Drivers pull themselves up into a tractor cab by a handle on the front door post, one on each side, 240 a year. The post is a 40 mm square steel tube with 5 mm corner radii, and the handle reaches back from it into the doorway. Measured outward from the post's inner face, the closed door's frame begins at 24.5 mm and its window glass at 47 mm; the frame also covers the first 28 mm behind the post, and fingers must still get round the grip there. Allow for a 100 kg person hanging on it with 1000 N in any direction.

A single bent bar gives a smooth grip with two feet and no joints in the hand, so I bend it from 16 mm round S235 and weld both feet to the post.

The worst pull is sideways, across the plane of the loop. A hand nearly fills the grip, so each leg takes about 500 N at 110 mm: 55,000 / 402 = 137 MPa. A 12 mm bar would see about 325 MPa and bend.

The legs stand 140 mm apart, which leaves 124 mm for a gloved hand. The reach of 110 mm leaves 74 mm between grip and door frame. Outward, the closed door's glass is 47 - 21 = 26 mm from the grip: enough for fingers about 20 mm thick, but tight in thick gloves. Bends of 32 mm radius, twice the bar, form without trouble.

With its centre 13 mm from the post's inner face, the bar stands on the flat of the tube, just inside the corner radius, and clears the door frame by 3.5 mm.

CAD program (CadQuery, mm):

```python
"""Grab handle."""

import cadquery as cq

GRIP_D = 16
GRIP = [(-70, 0), (-70, 110, 32), (70, 110, 32), (70, 0)]


def centre_line(corners):
    """An open path in XY through corners with bend radii."""
    start, (x0, y0, r0), (x1, y1, r1), end = corners
    return (
        cq.Workplane("XY")
        .moveTo(*start)
        .lineTo(x0, y0 - r0)
        .tangentArcPoint((x0 + r0, y0), relative=False)
        .lineTo(x1 - r1, y1)
        .tangentArcPoint((x1, y1 - r1), relative=False)
        .lineTo(*end)
    )


def make_grab_handle():
    return (
        cq.Workplane("ZX", origin=(*GRIP[0], 0))
        .circle(GRIP_D / 2)
        .sweep(centre_line(GRIP))
    )


result = make_grab_handle()
```
